The base of an indoor delivery robot, 2,000 a year. Datum: the robot's middle, x across, y to the rear.

- Four swivel castors at (±125, ±160) sweep a 55 mm radius through its level. Their mounts take four M5 each, at ±77 and ±10 from the castor's centre.
- Two drive tyres, 165 mm across and 46 wide, centred at x ±205, y 0, move 10 mm up and down.
- Posts: M8 from below at (±190, ±108).
- Wheel arms: M4 from below at x ±146 ±8, y 74 and 92; spring rods, M6, at (±146, -60).
- Charging contacts: M4 at (±68, 216); two tabs come up at (±30, 194).
- Battery holder: M5 at (±76, ±60); runners: M5 from below at (±27, -70 and 150).
- Bumper, end panels: M4 along both ends.
- Antistatic chain: M4, screwed on from below at (100, -40).
- The castors push up with 594 N in all.
- Room: 490 x 504 mm with rounded corners; underside 25 mm above a mopped floor.

All the interfaces lie in one plane, so a flat sheet does the job: 5 mm S235, laser-cut, drilled, tapped and powder-coated against mop water. No bend is needed.

The outline is a rounded 484 x 498 mm. Four round openings of 116 mm let the castors swivel with 3 mm to spare. Notches from x = 173 outwards, 176 mm long, clear the tyres and leave a waist 346 mm wide. Even if one pair of castors took all 594 N, with its wheels trailing 182 mm from the middle, the waist would see 108 Nm. With 346 x 5² / 6 = 1,442 mm³ that is 75 MPa, well below the yield of 235 MPa. About 33 mm of metal remains between each notch and the castor openings.

The castor mounts and the charging contacts get threads in the plate, M5 and M4. Posts, arms and rods carry their own threads and get clearance holes. Two small rounded openings pass the charging tabs.

The part in OpenSCAD (millimetres):

```openscad
// Bottom plate.

$fn = 96;

CLEAR = [[2.5, 2.9], [3, 3.4], [3.5, 3.9], [4, 4.5], [5, 5.5], [6, 6.6], [8, 9]];  // clearance holes, ISO 273 medium
SIDES = [-1, 1];  // left and right, as seen from the front
FULLNESS = 3.2;  // the plan is a superellipse
PLATE = [242, 249];
PLATE_T = 5;
POST_X = 190;
POST_Y = 108;
POSTS = [for (t = SIDES, s = SIDES) [s * POST_X, t * POST_Y]];
PANEL_Y = 230;  // outer faces of the front bracket and the rear panel
FRONT_SCREWS = [for (x = [-48, 0, 48]) [x, PANEL_Y - 17]];
REAR_SCREWS = [for (x = [-56, 0, 56]) [x, PANEL_Y + 8.5]];
PANEL_SCREWS = concat([for (p = FRONT_SCREWS) [p[0], -p[1]]], REAR_SCREWS);
BUMPER_LAP = 15;
BUMPER_BEARINGS = [-58, -41, -22, -7, 7, 22, 41, 58];  // of its screws, from the front
WHEEL_GAP = [173, 88];  // notch in the bottom plate
ARM_X = 146;
FORK_SCREWS = [for (y = [74, 92], s = SIDES) [s * 8, y]];
ROD_Y = -60;
CASTOR_X = 125;
CASTOR_Y = 160;
CASTORS = [for (t = SIDES, s = SIDES) [s * CASTOR_X, t * CASTOR_Y]];
CASTOR_ROOM = 58;
MOUNT_SCREWS = [for (s = SIDES, t = SIDES) [s * 77, t * 10]];
CHAIN_AT = [100, -40];
RUNNER_X = 27;
RUNNER_Y = 40;
RUNNER_PITCH = 220;
RUNNER_SCREWS = [for (s = SIDES, t = SIDES) [s * RUNNER_X, RUNNER_Y + t * RUNNER_PITCH / 2]];
HOLDER_SCREWS = [for (s = SIDES, t = SIDES) [s * 76, t * 60]];
BLOCK = [156, 38, 10];  // dock contact block
BLOCK_Y = 216;
BLOCK_SCREW = 68;
CONTACT_X = 30;
CURVE_STEPS = 32;  // facets between two points of the outline

// Slopes of a smooth cubic curve through the points p, one unit of parameter apart,
// with slope first at its start and last at its end.
function sweep_c(i) = i == 0 ? 0 : 1 / (4 - sweep_c(i - 1));
function sweep_d(p, first, i) =
    i == 0 ? first : (3 * (p[i + 1] - p[i - 1]) - sweep_d(p, first, i - 1)) * sweep_c(i);
function slope(p, first, last, i) =
    i == len(p) - 1 ? last : sweep_d(p, first, i) - sweep_c(i) * slope(p, first, last, i + 1);

function between(p, q, u, v, t) =
    (2 * t^3 - 3 * t^2 + 1) * p + (t^3 - 2 * t^2 + t) * u
    + (3 * t^2 - 2 * t^3) * q + (t^3 - t^2) * v;

// A closed smooth outline through points that run from the middle plane round the right side and back to it.
function ring_through(half) =
    let (
        n = len(half) - 1,
        start = (4 * half[1] - 3 * half[0] - half[2]) / 2,
        end = (3 * half[n] - 4 * half[n - 1] + half[n - 2]) / 2,
        first = [abs(start[0]) + abs(start[1]), 0],
        last = [-abs(end[0]) - abs(end[1]), 0],
        m = [for (i = [0:n]) slope(half, first, last, i)],
        right = concat(
            [for (i = [0:n - 1], j = [0:CURVE_STEPS - 1])
                between(half[i], half[i + 1], m[i], m[i + 1], j / CURVE_STEPS)],
            [half[n]]
        )
    )
    concat(right, [for (i = [len(right) - 2:-1:1]) [-right[i][0], right[i][1]]]);

function on_plan(bearing, a, b) =
    let (
        s = sin(bearing),
        c = -cos(bearing),
        r = pow(pow(abs(s / a), FULLNESS) + pow(abs(c / b), FULLNESS), -1 / FULLNESS)
    )
    [r * s, r * c];

// The base's rounded outline, a and b to each side.
function plan(a, b) = ring_through([for (k = [0:18]) on_plan(10 * k, a, b)]);

BUMPER_SCREWS = [for (b = BUMPER_BEARINGS) on_plan(b, PLATE[0] - BUMPER_LAP / 2, PLATE[1] - BUMPER_LAP / 2)];

tapped = [
    [5, concat([for (c = CASTORS, m = MOUNT_SCREWS) c + m], HOLDER_SCREWS)],
    [4, concat(PANEL_SCREWS, BUMPER_SCREWS, [for (s = SIDES) [s * BLOCK_SCREW, BLOCK_Y]], [CHAIN_AT])],
];
plain = [
    [8, POSTS],
    [6, [for (s = SIDES) [s * ARM_X, ROD_Y]]],
    [5, RUNNER_SCREWS],
    [4, [for (s = SIDES, p = FORK_SCREWS) [s * ARM_X + p[0], p[1]]]],
];

module rounded_rectangle(size, r) {
    offset(r = r) square([size[0] - 2 * r, size[1] - 2 * r], center = true);
}

module holes(d, spots) {
    for (p = spots) translate(p) circle(d = d);
}

linear_extrude(height = PLATE_T)
difference() {
    polygon(plan(PLATE[0], PLATE[1]));
    for (p = CASTORS) translate(p) circle(CASTOR_ROOM, $fn = 192);
    for (s = SIDES) {
        translate([s * (WHEEL_GAP[0] + 50), 0])
            rounded_rectangle([100, 2 * WHEEL_GAP[1]], 12);
        translate([s * CONTACT_X, BLOCK_Y - BLOCK[1] / 2 - 3])  // the contacts' tabs come up here
            rounded_rectangle([20, 16], 4);
    }
    for (h = tapped) holes(h[0], h[1]);
    for (h = plain) holes(lookup(h[0], CLEAR), h[1]);
}
```
